We need a cover to close the opening through which a robot's two shoulder motors are fitted. It must keep out chips and coolant spray. 1,500 a year.

The opening's flat rim leans 30° from upright. On it, x is level, s runs up the slope and n points outwards, in mm. Rim corners (x,s), radius 20: (−264,−182) (−209,−252) (194,−252) (295,−100) (328,28) (272,150) (11,150) (−264,12). The rim is 30 wide.

M6 threads: (−250,3) (−250,−87) (−250,−177) (−202,−238) (−105,−238) (−8,−238) (89,−238) (186,−238) (234,−166) (282,−94) (313,27) (263,136) (180,136) (97,136) (14,136) (−74,92) (−162,47).

A gasket 1.5 thick, pressed to 1.25, lies below the cover. A clamp frame 16 wide lies on top, centred 13.5 in from the edge.

One motor stands out at x=150. Its upper edges reach n=40 at s=77, n=73 at s=42 and n=95 at s=−3. The other motor, at x=10, reaches only n=18, at s=−92.

The cover carries no load, but it must clear a stepped motor and press evenly on a long gasket. A hood with sloping facets follows the motor more closely than a plain box, and the slopes draw from the mould. I cast it in sand in aluminium A356; at 1,500 a year a pattern pays, and a pressing tool this large would not.

Walls are 5 mm. The flat roof stands 114 mm above the cover's underside. Inside, the facets pass about 7, 10 and 12 mm above the motor's three edges, measured along n.

The flange follows the rim's outline and is 6 mm thick. The hood starts at least 26 mm in from the edge, so the clamp frame, which ends at 21.5 mm, lies flat. The casting has 2 mm of stock under the flange, milled off to give the gasket a flat land. Seventeen 6.6 mm holes take the M6 screws.

The part in CadQuery (millimetres):

```python
"""Shoulder cover. x and y are the rim's x and s; z = 0 is the milled underside, which lies on the pressed gasket at n = 1.25."""

import math
import cadquery as cq

DRAFT, STOCK = 1.5, 2
SLOPE = math.tan(math.radians(DRAFT))
CLEARANCE = {3: 3.4, 4: 4.5, 5: 5.5, 6: 6.6, 8: 9, 10: 11, 12: 13.5, 16: 17.5}

RIM_RADIUS = 20
RIM_CORNERS = [(-264, -182), (-209, -252), (194, -252), (295, -100), (328, 28), (272, 150), (11, 150), (-264, 12)]
RIM_SCREWS = [(-250, 3), (-250, -87), (-250, -177), *[(-202 + 97 * k, -238) for k in range(5)], (234, -166), (282, -94), (313, 27),
              (263, 136), (180, 136), (97, 136), (14, 136), (-74, 92), (-162, 47)]
COVER_WALL, COVER_FLANGE, SHOULDER_COVER_HIGH = 5, 6, 114


def hood(facets, wall, radius=9):
    """The rounded body under facets of three points each; with a wall, the room inside it."""
    middle = sum((cq.Vector(*point) for facet in facets for point in facet), cq.Vector()) * (1 / (3 * len(facets)))
    core = cq.Workplane("XY", origin=(0, 0, -30)).rect(1000, 1000).extrude(200)
    for facet in facets:
        a, b, c = (cq.Vector(*point) for point in facet)
        out = (b - a).cross(c - a).normalized()
        out = out * math.copysign(1, out.dot(a - middle))
        core = core.cut(cq.Workplane(cq.Plane(origin=a - out * radius, normal=out)).rect(3000, 3000).extrude(3000))
    return core.union(core.shell(radius - wall))


def cover_flange():
    """The flat flange above its milled underside, with draft from the parting under the stock."""
    rim = cq.Wire.makePolygon(RIM_CORNERS, close=True)
    rim = rim.fillet2D(RIM_RADIUS, rim.Vertices())
    sections = [rim.offset2D(-(STOCK + z) * SLOPE)[0].translate(cq.Vector(0, 0, z)) for z in (0, COVER_FLANGE)]
    return cq.Workplane(obj=cq.Solid.makeLoft(sections, True)).faces(">Z").edges().fillet(1.5)


root = [(x, s, COVER_FLANGE) for x, s in ((-238, -172), (-196, -224), (178, -224), (270, -90), (299, 26), (254, 123), (18, 123), (-238, -6))]
rear, crown, front = (-233, -17, 105), (40, 13, 119), (240, 5, 115)
facets = [((0, -218, COVER_FLANGE), (100, -218, COVER_FLANGE), crown), (root[0], root[7], rear), (root[7], root[6], rear), (root[6], rear, crown),
          (root[6], root[5], crown), (root[5], root[4], front), (root[4], root[3], front), (root[3], root[2], (240, -98, 65)),
          (root[1], root[0], (-234, -172, 30)), [(*corner[:2], SHOULDER_COVER_HIGH) for corner in (rear, crown, front)]]

# the hood on its flange
below = cq.Workplane("XY", origin=(0, 0, COVER_FLANGE - 1)).rect(2000, 2000).extrude(-100)
cover = cover_flange().union(hood(facets, 0).cut(below))
foot = cover.faces("|Z").faces(">Z[-2]").val().innerWires()[0].Edges()
cover = cover.newObject(foot).fillet(2)

# the room inside
cover = cover.cut(hood(facets, COVER_WALL))

# screw holes
holes = cq.Workplane("XY", origin=(0, 0, -1)).pushPoints(RIM_SCREWS).circle(CLEARANCE[6] / 2).extrude(COVER_FLANGE + 2)
result = cover.cut(holes)
```
